Inside a robot's elbow housing this shaft turns the forearm by ±300° and carries everything beyond it. Along its axis, counted outward from the elbow's axis, it runs in taper roller bearings 140 × 190 × 32 at 250 to 282 mm and 110 × 150 × 25 at −119 to −94; a gear wheel of 105 mm bore with a 28 × 16 × 90 key sits at −221 to −121, an M100 × 2 locknut behind it, lip seals of 160 and 95 mm bore run at 284 to 299 and −258 to −246, and at 700 mm the next tube joins with a 120 mm spigot and twelve M12 screws on a 146 mm circle. Under that spigot lies a 4 mm bulkhead, 119 mm across, on a gasket squeezed to 0.8 mm. A cover on three M6 screws shuts the opening for the hand, and an 8 mm gauge pin, 141 mm from the axis, passes housing and tube only at the forearm's zero. An emergency stop bends it with up to 12.25 kNm at the front bearing; 19 mm of cables pass through and must be reached by hand near 545 mm. Make 1,500 a year.

The part is a slim stepped shaft behind and a wide thin tube in front. From bar it would be mostly chips, so I cast it in ductile iron. The core leaves through both ends and the side window, which holds it steady.

In front the tube is 200 mm across with a 9 mm wall. Just ahead of the front seal it flares to 272 mm, then steps down so that bearings, wheel and nut all slide on from the rear. Bearing journals are ground.

Away from notches, bending is worst where the 118 mm shank, with its 92 mm bore, starts to widen toward the front bearing. There 12.25 × 236/372 = 7.8 kNm gives 76 N/mm², far below the iron's yield. The cone keeps that change of section mild. The front bearing's shoulder is sharper, as its fillet is only 1.5 mm: there 12.25 kNm puts 61 N/mm² on the 140 mm journal with its 100 mm bore, and the notch raises that about threefold, to some 180. This is the highest stress in the part, still below the 250 or so at which common ductile iron yields.

The rear bore narrows to 60 mm, still ample for the cables. A window of about 77 × 140 mm gives access to them, and a pad opposite takes their clamp.

The model, in build123d:

```python
"""Arm tube."""

from collections import namedtuple
from functools import cache
from math import acos, atan2, cos, degrees, radians, sin, tan
from build123d import *

X, Y, Z = Vector(1, 0, 0), Vector(0, 1, 0), Vector(0, 0, 1)
STOCK = 3  # on the machined faces of castings
TIGHT = 0.03  # interference of keyed hubs
BEARING_TIGHT = 0.02  # interference of bearing rings
LEAD = 1  # lead-in chamfer
CUTTER_R = 10  # corners of milled pads
PITCH = {3: 0.5, 4: 0.7, 5: 0.8, 6: 1, 8: 1.25, 10: 1.5, 12: 1.75, 16: 2, 20: 2.5, 24: 3}
CLEAR = {3: 3.4, 4: 4.5, 5: 5.5, 6: 6.6, 8: 9, 10: 11, 12: 13.5, 16: 17.5, 24: 28}
GASKET_SET = 0.8  # what a flat gasket of 1 mm is squeezed to
ZERO_D = 8  # a gauge pin passes a reamed hole in both links of an axis only in the calibration pose
Seat = namedtuple("Seat", "name at way d high inner cored lead fine", defaults=(0, False, 0, False))
Pad = namedtuple("Pad", "name at way wide long high")
Slot = namedtuple("Slot", "name at way wide long high")  # with round ends
Bevel = namedtuple("Bevel", "name start end way thick side")  # a corner cut off through the work, to the right (1) or left of a line at half its thickness
Holes = namedtuple("Holes", "name points way d depth kind pitch", defaults=("drill", None))
Sheet = namedtuple("Sheet", "t corners holes bends windows", defaults=((), (), ()))


class Bearing(namedtuple("Bearing", "bore d wide")):
    """A bearing, bush or seal, and the diameters that its rings are pressed to."""

    @property
    def journal(self):
        return self.bore + BEARING_TIGHT * (0.6 if self.bore < 30 else 1)

    @property
    def seat(self):
        return self.d - BEARING_TIGHT


def polar(r, angle):
    return r * cos(radians(angle)), r * sin(radians(angle))


def facing(at, way):
    """The plane at a point whose normal is way."""
    return Plane(at, x_dir=Y if abs(way.X) > 0.9 else X, z_dir=way)


def on(at, way, turn=0):
    return facing(at, way).location * Rot(0, 0, turn)


def evenly(count, first=0):
    return tuple(first + 360 * k / count for k in range(count))


def ring(at, way, circle, angles):
    """Points of a bolt circle."""
    return [facing(at, way).from_local_coords(polar(circle / 2, a)) for a in angles]


def oblong(x0, x1, y0, y1, r=0):
    return [(x0, y0, r), (x1, y0, r), (x1, y1, r), (x0, y1, r)]


def chain(arcs):
    """A face bounded by arcs (start, middle, end) or single points, joined by straight lines."""
    edges = []
    for arc, after in zip(arcs, arcs[1:] + arcs[:1]):
        if len(arc) == 3:
            edges.append(Edge.make_three_point_arc(*arc))
        if (after[0] - arc[-1]).length > 1e-6:
            edges.append(Edge.make_line(arc[-1], after[0]))
    return Face(Wire(edges))


def outline(corners):
    """A polygon whose corners (x, y, radius) may be rounded."""
    points, arcs = [Vector(c[0], c[1]) for c in corners], []
    for k, (p, corner) in enumerate(zip(points, corners)):
        r = corner[2] if len(corner) > 2 else 0
        if not r:
            arcs.append((p,))
            continue
        a, b = (points[k - 1] - p).normalized(), (points[(k + 1) % len(points)] - p).normalized()
        half = acos(a.dot(b)) / 2
        arcs.append((p + a * r / tan(half), p + (a + b).normalized() * (r / sin(half) - r), p + b * r / tan(half)))
    return chain(arcs)


def belt(*circles, inset=0):
    """The outline that runs anticlockwise round circles (x, y, radius); a negative radius is a hollow."""
    circles = [(Vector(x, y), r - inset) for x, y, r in circles]
    normals = []
    for (p, r), (q, s) in zip(circles, circles[1:] + circles[:1]):
        normals.append(degrees(atan2((q - p).Y, (q - p).X) - acos((r - s) / (q - p).length)))
    arcs = []
    for k, (p, r) in enumerate(circles):
        sweep = (normals[k] - normals[k - 1]) % 360 - (360 if r < 0 else 0)
        arcs.append(tuple(p + Vector(polar(r, normals[k - 1] + sweep * f)) for f in (0, 0.5, 1)))
    return chain(arcs)


def level(way, height):
    """The sketch plane across X (y, z), Y (x, z) or Z (x, y)."""
    return Plane.YZ.offset(height) if way == X else Plane.XZ.offset(-height) if way == Y else Plane.XY.offset(height)


def slab(face, way, start, end, draft=0, edge=0, heel=0):
    """An extrusion from start to end, drafted toward its end; edge and heel round its end and its start."""
    face = level(way, start) * face
    solid = extrude(face, abs(end - start), dir=way * (end - start), mode=Mode.PRIVATE).solid()
    if draft:
        walls = [f for f in solid.faces() if abs(f.normal_at().dot(way)) < 0.5]
        solid = solid.draft(walls, Plane(way * start, z_dir=way * (end - start)), draft)
    for height, r in ((end, edge), (start, heel)):
        if r:
            solid = solid.fillet(r, [e for e in solid.edges() if abs(e.center().dot(way) - height) < 1e-3])
    return solid


def block(x0, x1, y0, y1, z0, z1, r=0):
    return slab(outline(oblong(x0, x1, y0, y1, r)), Z, z0, z1)


def turned(profile, at=(0, 0, 0), way=Z):
    """A body of revolution from corners (radius, height, fillet)."""
    return on(at, way) * Solid.revolve(Plane.XZ * outline(profile), 360, Axis.Z)


def stepped(outside, inside=(), lead=LEAD):
    """A turned profile from steps (diameter, from, to), with a lead-in on every outer corner."""
    points = [(d / 2, z) for d, *ends in outside for z in ends]
    points += [(d / 2, z) for d, *ends in inside or [(0, outside[0][1], outside[-1][2])] for z in ends][::-1]
    profile = []
    for k, p in enumerate(map(Vector, points)):
        a, b = Vector(points[k - 1]) - p, Vector(points[(k + 1) % len(points)]) - p
        c = min(lead, 0.4 * a.length, 0.4 * b.length)
        cut = p.X > 0 and a.cross(b).Z < 0
        profile += [(q.X, q.Y) for q in ((p + a.normalized() * c, p + b.normalized() * c) if cut else (p,))]
    return profile


def take(*solids):
    if solids:
        add(solids, mode=Mode.SUBTRACT)


def drilling(holes):
    """The drill's diameter, and how deep that diameter goes."""
    if holes.kind == "tap":
        pitch = holes.pitch or PITCH[holes.d]
        return round(holes.d - pitch + 0.01, 1), holes.depth + 2 * pitch
    return holes.d - 0.2 * (holes.kind == "ream"), holes.depth


def cutters(feature):
    """The solids that a machined feature takes away."""
    f = feature
    if isinstance(f, Pad):
        return [on(f.at, f.way) * block(-f.wide / 2, f.wide / 2, -f.long / 2, f.long / 2, 0, f.high, CUTTER_R)]
    if isinstance(f, Slot):
        return [on(f.at, f.way) * slab(belt(*((0, s * (f.long - f.wide) / 2, f.wide / 2) for s in (-1, 1))), Z, 0, f.high)]
    if isinstance(f, Bevel):
        run = Vector(f.end) - Vector(f.start)
        return [Plane(f.start, x_dir=run, z_dir=f.way * f.side) * block(0, run.length, -run.length, 0, -f.thick, f.thick)]
    if isinstance(f, Seat):
        mouth = [(f.d / 2, f.high - f.lead), (f.d / 2 + f.lead, f.high)] if f.lead else [(f.d / 2, f.high)]
        return [turned([(f.inner / 2, 0), (f.d / 2, 0), *mouth, (f.inner / 2, f.high)], f.at, f.way)]
    d, deep = drilling(f)
    point = 0 if f.kind == "flat" else d / 2 * tan(radians(31 if f.name in ("tooling", "drain way") or f.kind == "ream" else 20))
    pilot = [(d / 2, -deep), (d / 2, -f.depth)] if f.kind == "tap" else []
    hole = turned([(0, -deep - point), *pilot, (f.d / 2, -f.depth), (f.d / 2, 0), (0, 0)])
    return [on(p, f.way) * hole for p in f.points]


def machine(*features):
    for pad in (f for f in features if isinstance(f, Pad)):
        take(*cutters(pad))
    for kind in (Slot, Bevel, Seat, Holes):
        take(*(solid for f in features if isinstance(f, kind) for solid in cutters(f)))


KEYS = {22: (6, 2.5), 32: (10, 3), 45: (14, 3.5), 105: (28, 6)}  # DIN 6885: shaft, and the key's width and height above it


def zero_hole(at, way, depth):
    return Holes("calibration", [at], way, ZERO_D, depth, "ream")


CLAMP_SPAN = 44  # between the screws of a cable clamp


def clamp_holes(at, way, across):
    return Holes("cable clamp", [Vector(at) + across * (s * CLAMP_SPAN / 2) for s in (-1, 1)], way, 6, 14, "tap")


HOUSING_FRONT = 300
FRONT_BEARING, REAR_BEARING = Bearing(140, 190, 32), Bearing(110, 150, 25)  # taper rollers 32928 and 32922
FRONT_BEARING_X, REAR_BEARING_X = 250, -94  # the shoulders in the housing
ZERO_4_R, ZERO_4_ANGLE = 141, 138  # the angle runs from x toward y
ZERO_4 = Vector(polar(ZERO_4_R, ZERO_4_ANGLE))


def zero_block(start, end):
    """Axis 4's calibration lug, on housing and tube."""
    return Rot(0, 0, ZERO_4_ANGLE) * slab(outline([(122, -26), (ZERO_4_R + 8, -15, 6), (ZERO_4_R + 8, 15, 6), (122, 26)]), Z, start, end, edge=4)


REAR_SEAL = Bearing(95, 120, 12)
TUBE_R, TUBE_WALL, TUBE_BORE = 100, 9, 60
TUBE_REAR = -264
TUBE_FRONT = 700
WHEEL_4_BORE = 105
LOCKNUT_M = 100
WHEEL_4_X = -221
PRELOAD_SHIM = Bearing(WHEEL_4_BORE + 6, 123, 2)  # between wheel and rear bearing; picked to preload the pair
WHEEL_4_SHOULDER = REAR_BEARING_X - REAR_BEARING.wide - PRELOAD_SHIM.wide
SHOULDER_FILLET, FLARE_FILLET = 1.5, 4
FRONT_SEAL = Bearing(160, 190, 15)
JOINT_CIRCLE = 146
JOINT_PILOT = 120
BULKHEAD_WAY = 42
BULKHEAD = Sheet(4, oblong(-59.5, 59.5, -59.5, 59.5, 59.4), [(0, 0, BULKHEAD_WAY)])
JOINT_DEEP, JOINT_BORE = 5 + BULKHEAD.t + GASKET_SET, 100
SIDE_COVER_X, SIDE_COVER_Z = -102, 545
SIDE_COVER_SHAPE = [(0, -104, 18), (48, -50, 20), (48, 72, 24), (16, 98, 20), (-16, 98, 20), (-48, 72, 24), (-48, -50, 20)]
SIDE_COVER = Sheet(3, SIDE_COVER_SHAPE, [(0, -84, CLEAR[6]), (16, 84, CLEAR[6]), (-16, 84, CLEAR[6])])
SIDE_COVER_HOLES = Holes("side cover", [(SIDE_COVER_X, u, SIDE_COVER_Z + v) for u, v, _ in SIDE_COVER.holes], -X, 6, 12, "tap")
TUBE_CLAMP = Vector(16, 0, 575)
SHOULDER_4 = FRONT_BEARING_X + FRONT_BEARING.wide
TUBE_STEPS = [
    (REAR_SEAL.bore, TUBE_REAR, -241),
    (LOCKNUT_M, -241, WHEEL_4_X - 3),
    (LOCKNUT_M - 3, WHEEL_4_X - 3, WHEEL_4_X + 1),
    (WHEEL_4_BORE + TIGHT, WHEEL_4_X + 1, WHEEL_4_SHOULDER),
    (REAR_BEARING.journal, WHEEL_4_SHOULDER, REAR_BEARING_X + 7),
    (118, REAR_BEARING_X + 7, 130),
    (138, 235, 240),
    (FRONT_BEARING.journal, 240, SHOULDER_4),
    (FRONT_SEAL.bore, SHOULDER_4, HOUSING_FRONT + 3),
]
TUBE_KEYWAY = Slot("keyway", (WHEEL_4_BORE / 2 - 10, 0, (WHEEL_4_X + WHEEL_4_SHOULDER) / 2), X, KEYS[WHEEL_4_BORE][0], 90, 11)
TUBE_SIDE = [Pad("cover face", (SIDE_COVER_X, 0, SIDE_COVER_Z), -X, 130, 224, STOCK), SIDE_COVER_HOLES]
TUBE_END = Holes("extender", ring((0, 0, TUBE_FRONT), Z, JOINT_CIRCLE, evenly(12, 15)), Z, 12, 23, "tap")
TUBE_JIG = [TUBE_END, clamp_holes(TUBE_CLAMP, -X, Y), zero_hole(ZERO_4 + Z * TUBE_STEPS[-1][2], -Z, 24)]


def side_window(scale_by, start, end):
    return slab(outline([(u * scale_by[0], SIDE_COVER_Z + v * scale_by[1], r * 0.8) for u, v, r in SIDE_COVER_SHAPE]), X, start, end)


@cache
def arm_tube_skin():
    rear, front, flare = TUBE_REAR - STOCK, TUBE_FRONT + STOCK, HOUSING_FRONT
    profile = [(0, rear), (58, rear), (58, REAR_BEARING_X), (62, REAR_BEARING_X + 4), (62, 128), (73, 236), (73, 277), (83, 279), (83, flare), (136, flare)]
    profile += [(136, flare + 22, 12), (TUBE_R + 2, flare + 84, 120), (TUBE_R, 470, 200), (TUBE_R, front), (0, front)]
    with BuildPart() as skin:
        add(turned(profile))
        add(side_window((1.12, 1.06), -60, SIDE_COVER_X - STOCK))
        add(zero_block(flare, flare + 25))
    return skin.part


@cache
def arm_tube_rooms():
    r, bore = TUBE_R - TUBE_WALL, TUBE_BORE / 2
    profile = [(0, -330), (bore, -330), (bore, -110, 30), (46, -70, 30), (46, 150, 30), (50, 290, 40), (62, 325, 24), (r + 8, 346, 14), (r, 400, 60)]
    profile += [(r, TUBE_FRONT - 32, 10), (JOINT_BORE / 2, TUBE_FRONT - 32), (JOINT_BORE / 2, 770), (0, 770)]
    with BuildPart() as room:
        add(turned(profile))
        take(side_window((1.12, 1.06), -84, -110))
        add(side_window((0.8, 0.72), -40, -130))
        take(slab(belt((-22, TUBE_CLAMP.Z, 12), (22, TUBE_CLAMP.Z, 12)), X, TUBE_CLAMP.X, 100))
    return [room.part]


def tube_turning():
    """The turned outside, from the rear end to the back of the flare."""
    *steps, (shank, _, cone), (wide, start, _), (journal, lead, shoulder), (land, _, flare) = TUBE_STEPS
    profile = stepped(TUBE_STEPS[: len(steps) + 1])[:-4] + [(shank / 2, cone), (wide / 2, start), (wide / 2, lead), (journal / 2, lead + 3)]
    return profile + [(journal / 2, shoulder, SHOULDER_FILLET), (land / 2 - LEAD, shoulder), (land / 2, shoulder + LEAD), (land / 2, flare, FLARE_FILLET)]


flare = TUBE_STEPS[-1][2]
with BuildPart() as tube:
    add(arm_tube_skin())
    take(*arm_tube_rooms())
    take(turned([(0, TUBE_REAR), *tube_turning(), (170, flare), (170, -300), (0, -300)]))
    machine(Seat("front face", Z * TUBE_FRONT, Z, 220, 5), Seat("pilot", Z * (TUBE_FRONT - JOINT_DEEP), Z, JOINT_PILOT, JOINT_DEEP, lead=LEAD))
    machine(TUBE_KEYWAY, *TUBE_SIDE, *TUBE_JIG)

result = tube.part
```
